- Job: the fixed outer ring of a cycloidal robot reducer. Heights run from the unit's output face, diameters about its axis.
- Sixty pins, 10 × 40 mm, evenly spaced on a 340 mm circle, at 41 to 81 mm. They lie half in this part.
- Two main bearing outer rings, 355 × 22 mm, at 19 to 41 and 81 to 103 mm.
- Lip seal, 360 mm outside, at 2 to 17 mm.
- Robot casting: 440 mm register, seat at 98 mm, twelve M12 on a 413 mm circle, sealed by an O-ring of 5.7 mm cord.
- Loads: 3,136 N m rated, 14,000 N m in an emergency stop, 20,580 N m tilting.
- The whole 80 kg unit hangs from this part when hoisted.
- Grease inside.
- Our lathe cannot swing 440 mm; our grinder cannot index round a bore.
- 600 a year.

A ring with a flange, bearing seats and sixty grooves suits a ductile iron sand casting at 600 a year. It is too wide for the lathe, so it is milled, and the bearing seats are ground to 354.94 mm for a press fit.

The grinder cannot index, so the grooves are jig-bored from the ground seat. They are straight and open into both seats, which lets the tool pass through. Their bottoms lie at a radius of 175 mm, inside the seats' 177.5 mm, so each bearing ring still has a shoulder all round.

The bore between the grooves is 340.5 mm, which leaves each pin almost half buried. Behind the grooves the body is 20 mm thick at its thinnest.

The flange is 43 mm thick, with 13.5 mm holes. An O-ring groove 4.5 mm deep squeezes the cord by 21%. Two M14 threads, opposite each other on the bolt circle, take the hoist.

CAD program (FreeCAD, mm):

```python
"""Pin housing."""

import math
import FreeCAD as App
import Part
from FreeCAD import Vector

CARRIER_ANGLE = -88
LEAD_IN = 1
EDGE = 0.5
RUBBER_LEAD_ANGLE = 30  # lead-ins that rubber has to pass
TAP_DRILL = {6: 5, 8: 6.8, 14: 12}
MAIN_OD = 355
MAIN_W = 22
MAIN_SEAT_D = MAIN_OD - 0.06
PULLER_GAP = 2
SEAL_OD = 360
SEAL_W = 15
SEAL_LEAD = 2
ORING_W, ORING_DEPTH = 7.5, 4.5  # face grooves for the robot's O-rings of 5.7 cord: 21% squeeze
PINS, PIN_D, PIN_CIRCLE_D = 60, 10, 340
LOBES = PINS - 1
STAGE_W = 40  # room for pins and discs between the main bearings
LOBE_PHASE = 360 / LOBES / 4  # a quarter of the lobe pitch of the reducer's cycloid discs, which roll inside the pins
HOUSING_Z = 2
SEAL_TOP_Z = HOUSING_Z + SEAL_W
SHOULDER_Z = SEAL_TOP_Z + PULLER_GAP
STAGE_Z = SHOULDER_Z + MAIN_W
STAGE_TOP_Z = STAGE_Z + STAGE_W
FLANGE_D, FLANGE_T, FLANGE_TOP_Z = 440, 43, 98
FLANGE_Z = FLANGE_TOP_Z - FLANGE_T
BODY_D = 390
LAND_D = 340.5  # bore between the pin grooves
FLANGE_HOLES, FLANGE_HOLE_D, FLANGE_CIRCLE_D = 12, 13.5, 413  # for M12
LIFT_THREAD, LIFT_TAP_DEPTH, LIFT_DRILL_DEPTH = 14, 24, 30
FLANGE_ORING_ID = 369
THROW_ANGLE = CARRIER_ANGLE + LOBE_PHASE  # where the first pin lies


def polar(radius, angle):
    return radius * math.cos(math.radians(angle)), radius * math.sin(math.radians(angle))


PIN_POINTS = [polar(PIN_CIRCLE_D / 2, THROW_ANGLE + k * 360 / PINS) for k in range(PINS)]
FLANGE_POINTS = [polar(FLANGE_CIRCLE_D / 2, (k + 0.5) * 360 / FLANGE_HOLES) for k in range(FLANGE_HOLES)]
LIFT_POINTS = [polar(FLANGE_CIRCLE_D / 2, a) for a in (90, -90)]


def half_section(*corners):
    """The half section of a round piece, from corners (diameter, z) or (diameter, z, chamfer)."""
    points = [Vector(c[0] / 2, 0, c[1]) for c in corners]
    outline = []
    for k, (corner, point) in enumerate(zip(corners, points)):
        neighbours = points[k - 1], points[(k + 1) % len(points)]
        outline += [point + (n - point).normalize() * corner[2] for n in neighbours] if len(corner) > 2 else [point]
    return Part.Face(Part.makePolygon(outline + [outline[0]]))


def ring_section(bore, outside, z0, z1):
    return half_section((bore, z0), (outside, z0), (outside, z1), (bore, z1))


def flare(length):
    """What a lead-in for rubber, this long, changes a diameter by."""
    return 2 * length * math.tan(math.radians(RUBBER_LEAD_ANGLE))


def revolved(section):
    return section.revolve(Vector(0, 0, 0), Vector(0, 0, 1), 360)


def countersunk_hole(x, y, radius, depth):
    """A hole down from the flange's top, with a 90 degree countersink that is EDGE wider."""
    hole = Part.makeCylinder(radius, depth, Vector(x, y, FLANGE_TOP_Z - depth))
    sink = Part.makeCone(radius, radius + EDGE, EDGE, Vector(x, y, FLANGE_TOP_Z - EDGE))
    return hole.fuse(sink)


housing = revolved(half_section(
    (SEAL_OD, HOUSING_Z + SEAL_LEAD), (SEAL_OD + flare(SEAL_LEAD), HOUSING_Z), (BODY_D, HOUSING_Z, LEAD_IN), (BODY_D, FLANGE_Z),
    (FLANGE_D, FLANGE_Z, EDGE), (FLANGE_D, FLANGE_TOP_Z, EDGE),
    (MAIN_SEAT_D, FLANGE_TOP_Z, EDGE), (MAIN_SEAT_D, STAGE_TOP_Z), (LAND_D, STAGE_TOP_Z),
    (LAND_D, STAGE_Z), (MAIN_SEAT_D, STAGE_Z), (MAIN_SEAT_D, SEAL_TOP_Z, EDGE), (SEAL_OD, SEAL_TOP_Z)))
housing = housing.cut(revolved(ring_section(FLANGE_ORING_ID, FLANGE_ORING_ID + 2 * ORING_W, FLANGE_TOP_Z - ORING_DEPTH, FLANGE_TOP_Z)))
housing = housing.cut([Part.makeCylinder(PIN_D / 2, STAGE_W, Vector(x, y, STAGE_Z)) for x, y in PIN_POINTS])
housing = housing.cut([countersunk_hole(x, y, FLANGE_HOLE_D / 2, FLANGE_T) for x, y in FLANGE_POINTS])
housing = housing.cut([countersunk_hole(x, y, LIFT_THREAD / 2, LIFT_TAP_DEPTH) for x, y in LIFT_POINTS])
housing = housing.cut([
    Part.makeCylinder(TAP_DRILL[LIFT_THREAD] / 2, LIFT_DRILL_DEPTH, Vector(x, y, FLANGE_TOP_Z - LIFT_DRILL_DEPTH))
    for x, y in LIFT_POINTS])

result = housing.removeSplitter()
Part.show(result)
```
